Inside a battery pack, a circuit board of 35 x 13 x 0.8 mm must be held to the housing's flat ceiling. The board's far face has to lie 2.0 mm from that ceiling, level with the cell's flat terminals, which are soldered to it. Measured along the board from one end, soldered wire ends stick out towards the ceiling between 29 and 34 mm; the board also has a corner cut away there, 3.2 x 5.7 mm. The board weighs about 1 g and the pull of its wires is taken elsewhere. Yearly need is 50,000, in air up to 45 °C.

The gap to fill is 2.0 − 0.8 = 1.2 mm, so I use 1.2 mm foam with adhesive on both faces. It sticks the board down and sets its height in one piece, and it gives a little if the terminals sit slightly high or low.

The plan is 24 x 11 mm. Across the board that leaves 1 mm at each side. Along it, the pad starts 1.3 mm from the plain end and stops at 25.3 mm, about 4 mm before the wire ends, so they stand in free space and the cut corner is cleared too.

A steel-rule die cuts it from sheet. The corners have a 2 mm radius.

The model, in CadQuery:

```python
"""Foam pad."""

import cadquery as cq

FOAM_L = 11
FOAM_W = 24
FOAM_T = 1.2
length = FOAM_L
width = FOAM_W
thickness = FOAM_T
radius = 2

result = (
    cq.Workplane("XY")
    .rect(length, width)
    .extrude(thickness)
    .edges("|Z")
    .fillet(radius)
)
```
